Core of a pipe crawler's small wheel, which also drives a removable large wheel outside it.

- Datum: the axle's shoulder; outboard is positive.
- Axle: 15 mm, with a 5 mm key from 0.5 to 18.5 and a circlip whose face lies at 19.
- Small rubber tyre: moulded on a 92 mm seat, from −29 to −1.
- Bearing housing: stands still inside the wheel. It is up to 61 mm across as far as −28, then up to 48 mm as far as −1.5.
- Large wheel: bears on a face at 6, is centred by its 26 mm bore, and has three 4 mm pins on a 35 mm circle, 5.5 long. It must slide off by hand.
- Loads: 22 N m peak; 560 N radial shock.
- Sewage and grit. 800 a year.

The tyre has to sit over the bearing housing, so the hub is a dish: a 6 mm web at the shoulder and a 3 mm rim reaching back inboard. Its 86 mm inside diameter clears the housing all round. A 100 mm flange outboard gives the rubber an edge to lie against.

It is turned from 6061-T6. Bore, 26 mm boss and 92 mm seat share one chucking, so both wheels run true to the axle. The keyway is broached. At peak torque the key carries 22 / 0.0075 = 2.9 kN on 13 × 2 mm of straight flank, or 113 MPa, well under the alloy's yield.

The large wheel's pins enter 4.15 mm holes, free enough to part when dirty. Each takes 22 / 0.0175 / 3 = 420 N. Six 20 mm holes lighten the web between rim and boss.

CAD program (FreeCAD, mm):

```python
"""Inner hub. Its axis is Z, with outboard up; the axle's shoulder, the brief's datum, lies at z = 112."""

import math
import FreeCAD as App
import Part
from FreeCAD import Vector

KEYS = {5: (3, 2.3), 3: (1.8, 1.4), 2: (1.2, 1)}  # DIN 6885 width: depth in the shaft, in the hub
LEAD_IN = 0.5
SLIP = 0.04  # off a shaft's diameter, for a sliding fit
PIN_PLAY = 0.15


def on_z(z, spots):
    return [Vector(x, y, z) for x, y in spots]


def polar(r, degrees):
    return r * math.cos(math.radians(degrees)), r * math.sin(math.radians(degrees))


def ring_of(pcd, count, start=0):
    return [polar(pcd / 2, start + 360 * k / count) for k in range(count)]


AXLE_D = 15
HUB_X = 112
HUB_END = 131
INNER_TYRE_X = (83, 111)
INNER_RIM_R = 46
ADAPTER_X = 118
HUB_BOSS_D = 26
DRIVE_PIN_D = 4
DRIVE_PINS = ring_of(35, 3)
INNER_HUB = [
    (AXLE_D / 2, HUB_X, LEAD_IN), (43, HUB_X), (43, INNER_TYRE_X[0], LEAD_IN), (INNER_RIM_R, INNER_TYRE_X[0]), (INNER_RIM_R, INNER_TYRE_X[1]),
    (50, INNER_TYRE_X[1]), (50, ADAPTER_X, 1), (HUB_BOSS_D / 2 - SLIP / 2, ADAPTER_X), (HUB_BOSS_D / 2 - SLIP / 2, HUB_END, 1), (AXLE_D / 2, HUB_END, 0.3)]


def corners(profile):
    """The points of a half section (r, z); a third number chamfers that corner."""
    points = []
    for k, (r, z, *size) in enumerate(profile):
        if not size:
            points.append(Vector(r, 0, z))
            continue
        for other in (profile[k - 1], profile[(k + 1) % len(profile)]):
            share = size[0] / math.dist((r, z), other[:2])
            points.append(Vector(r + share * (other[0] - r), 0, z + share * (other[1] - z)))
    return points


def half_section(profile):
    points = corners(profile)
    return Part.Face(Part.makePolygon(points + points[:1]))


def drill(solid, d, depth, spots, sink=0):
    """Holes down from their spots; sink is the diameter of the 90 degree countersink."""
    down = Vector(0, 0, -1)
    for spot in spots:
        solid = solid.cut(Part.makeCylinder(d / 2, depth, spot, down))
        if sink:
            solid = solid.cut(Part.makeCone(sink / 2, d / 2, (sink - d) / 2, spot, down))
    return solid


def cut_keyway(solid, bore, width):
    """A DIN 6885 keyway through a hub along Z, on its +x side."""
    return solid.cut(Part.makeBox(bore / 2 + KEYS[width][1], width, 400, Vector(0, -width / 2, -200)))


hub = half_section(INNER_HUB).revolve(Vector(0, 0, 0), Vector(0, 0, 1), 360)
hub = cut_keyway(hub, AXLE_D, 5)

# lightening
hub = drill(hub, 20, ADAPTER_X - HUB_X, on_z(ADAPTER_X, ring_of(62, 6, 30)))

# drive pins
pin_hole_d = DRIVE_PIN_D + PIN_PLAY
hub = drill(hub, pin_hole_d, ADAPTER_X - HUB_X, on_z(ADAPTER_X, DRIVE_PINS), sink=pin_hole_d + 0.6)

result = hub.removeSplitter()
Part.show(result)
```
